We need rotor blades for a 34 kg helicopter: two per machine, 40 a year, with no moulds and no composite lay-up.

Measure from the blade bolt, which is 120 mm from the rotor's axis. The tip is at 1,080 mm. The rotor turns at 1,300 rpm, and each blade lifts 167 N in the hover. The bolt runs through a bonded bush, 13.9 mm outside. The fork is 21 mm wide, less a 1.5 mm metal plate bonded to each side of the root. Its throat is 33 mm inboard of the bolt, and the blade must fold past it.

Against flutter, the outer half should balance at about a quarter of its chord. A tungsten rod is in stock for this: 4.8 x 550 mm, 191 g. With it the pull at the bolt should be near 7.4 kN. The blades will see sun and damp.

Spruce is light, strong along the grain and can be routed from both sides, held in a frame of its own stock. The root is 17.8 mm thick, which leaves 0.1 mm for glue under each plate. Its heel is rounded to 24 mm about the bolt, so it folds clear of the throat.

The chord grows to 105 mm at 230 mm out, then narrows to 94 mm near the swept tip. The twist falls by 9.5° from 230 mm to the tip, to spread the lift. The tip sits 20 mm above the root, about 1°. Lift over pull is 167 / 7,400, or 1.3°, so the pull relieves most of the bending.

The hardest-worked section is near 120 mm, where 72 x 15 mm of aerofoil has about 780 mm²: 9.5 MPa, low for spruce along the grain.

A 5 mm groove, open below, takes the rod in the nose from 450 to 1,000 mm. Paint seals the wood. Flutter remains to be tested.

CAD program (build123d, mm):

```python
"""Main blade."""

from functools import cache
from math import cos, pi, sqrt
from build123d import *

Y = Vector(0, 1, 0)
Z = Vector(0, 0, 1)
CUT = Mode.SUBTRACT
SIDES = (1, -1)  # upper face, lower face


def at(origin, z=Z, x=None):
    """The place whose own Z (and X) point that way."""
    return Location(Plane(origin=origin, z_dir=z, x_dir=x) if x is not None else Plane(origin=origin, z_dir=z))


def outline(points, radius=0):
    """A polygon; a corner (u, v, r) has a radius of its own."""
    if sum(a[0] * b[1] - a[1] * b[0] for a, b in zip(points, [*points[1:], points[0]])) < 0:
        points = points[::-1]
    with BuildSketch() as sketch:
        Polygon(*[p[:2] for p in points], align=None)
        for p in points:
            if r := p[2] if len(p) > 2 else radius:
                fillet(sketch.vertices().sort_by_distance((p[0], p[1], 0))[0], r)
    return sketch.sketch


def oblong(u0, u1, v0, v1, radius=0):
    return outline([(u0, v0), (u1, v0), (u1, v1), (u0, v1)], radius)


def pad(plane, sketch, height, mode=Mode.ADD):
    extrude(plane * sketch, height, dir=plane.z_dir, mode=mode)


def block(x0, x1, y0, y1, z0, z1, radius=0, mode=Mode.ADD):
    pad(Plane.XY.offset(min(z0, z1)), oblong(x0, x1, y0, y1, radius), abs(z1 - z0), mode)


def boss(start, way, d, length, mode=Mode.ADD):
    with Locations(at(start, way)):
        Cylinder(d / 2, length, align=(Align.CENTER, Align.CENTER, Align.MIN), mode=mode)


def hole(start, way, d, depth):
    boss(start, way, d, depth, CUT)


def between(rows, x):
    """The row at x, on curves that pass through the given rows without overshooting them."""
    k = max(i for i in range(len(rows) - 1) if rows[i][0] <= x or i == 0)
    rate = lambda i: [(b - a) / (rows[i + 1][0] - rows[i][0]) for a, b in zip(rows[i], rows[i + 1])]
    slope = lambda i: [2 * p * q / (p + q) if p * q > 0 else 0 for p, q in zip(rate(max(i - 1, 0)), rate(min(i, len(rows) - 2)))]
    h = rows[k + 1][0] - rows[k][0]
    t = (x - rows[k][0]) / h
    return [(1 + 2 * t) * (1 - t) ** 2 * a + t * (1 - t) ** 2 * h * p + t * t * (3 - 2 * t) * b + t * t * (t - 1) * h * q
            for a, b, p, q in zip(rows[k], rows[k + 1], slope(k), slope(k + 1))]


BLADE_BOLT = 120
ROTOR_RADIUS = 1200
BLADE_ROOT = 18
BLADE_TIP = ROTOR_RADIUS - BLADE_BOLT
MAIN_BLADE_ROWS = [  # x from the bolt, leading edge, chord, thickness, twist, rise
    (-26, -22, 45, 38, 0, 0), (26, -22, 45, 35, 0, 0), (120, -26, 72, 15, 2.5, 0), (230, -29, 105, 12.6, 7, 2), (600, -28, 100, 11, 2.5, 10),
    (980, -26, 94, 9, -2, 18), (1045, -16, 78, 7.4, -2.5, 19.3), (BLADE_TIP, 10, 44, 4.6, -2.5, 20)]
MAIN_BLADE_STATIONS = [*range(-26, 290, 26), *range(312, 960, 46), 985, 1010, 1030, 1048, 1065, BLADE_TIP]
TRAILING_EDGE, GLUE_LINE = 1.2, 0.1
WEIGHTS = {"Main": (4.8, 550, 5, (450, -22.5), (1000, -17.5)), "Tail": (2.4, 100, 2.5, (118, -11), (218, -10))}  # diameter, length, groove; x, y of its ends


def aerofoil(x, nose, chord, thick, twist, rise):
    """A symmetric four-digit section with a blunt trailing edge; the leading edge points to -Y."""
    def point(k):
        u = 1 - cos(pi / 2 * abs(k) / 10)
        half = 5 * thick * (0.2969 * sqrt(u) - 0.126 * u - 0.3516 * u ** 2 + 0.2843 * u ** 3 - 0.1036 * u ** 4) + u * TRAILING_EDGE / 2
        return Vector(x, nose + u * chord, half if k > 0 else -half).rotate(Axis.X, -twist) + Z * rise
    points = [point(k) for k in range(-10, 11)]
    return Wire([Edge.make_spline(points, parameters=list(range(21))), Edge.make_line(points[-1], points[0])])


def blade(rows, stations, root, flat_end, heel, bore):
    with BuildPart() as part:
        add(Solid.make_loft([aerofoil(*between(rows, x)) for x in stations]))
        for s in SIDES:
            block(-50, flat_end, -60, 90, s * (root / 2 - GLUE_LINE), s * 40, mode=CUT)
        with BuildSketch(Plane.XY.offset(-20)):
            add(oblong(-50, -heel / 4, -60, 60))
            Circle(heel, mode=CUT)
        extrude(amount=40, mode=CUT)
        hole((0, 0, -20), Z, bore, 40)
    return part.part


@cache
def main_blade_blank():
    return blade(MAIN_BLADE_ROWS, MAIN_BLADE_STATIONS, BLADE_ROOT, 125, 24, 14)


def weight_ends(kind):
    """On the sections' chord lines."""
    rows, (_, length, _, *ends) = MAIN_BLADE_ROWS if kind == "Main" else TAIL_BLADE_ROWS, WEIGHTS[kind]
    a, b = (Vector(x, y).rotate(Axis.X, -between(rows, x)[4]) + Z * between(rows, x)[5] for x, y in ends)
    return a, a + (b - a).normalized() * length


def weight_plane(kind):
    a, b = weight_ends(kind)
    return Plane((a + b) / 2, x_dir=b - a, z_dir=(b - a).cross(Y))


def weight_groove(kind, play=0):
    """Round at its bottom and ends, and open to the underside."""
    length, width = WEIGHTS[kind][1], WEIGHTS[kind][2] - play
    with BuildPart() as part:
        with BuildSketch(weight_plane(kind).offset(width / 2)):
            SlotCenterToCenter(length, width)
        extrude(amount=-2.5 * width)
        fillet(part.faces().sort_by(Axis.Z)[-1].edges(), width / 2 - 0.05)
    return part.part


TAIL_RADIUS = 270
TAIL_BOLT = 46
TAIL_BLADE_TIP = TAIL_RADIUS - TAIL_BOLT
TAIL_BLADE_ROWS = [(-9, -8, 18, 13, 0, 0), (10, -8, 18, 12, 0, 0), (36, -13, 44, 7, 0, 0), (54, -15, 54, 5.4, 0, 0), (TAIL_BLADE_TIP, -14, 51, 5, 0, 0)]
kind = "Main"
blank = main_blade_blank()

groove = weight_groove(kind)
with BuildPart() as part:
    add(blank)
    add(groove, mode=CUT)

result = part.part
```
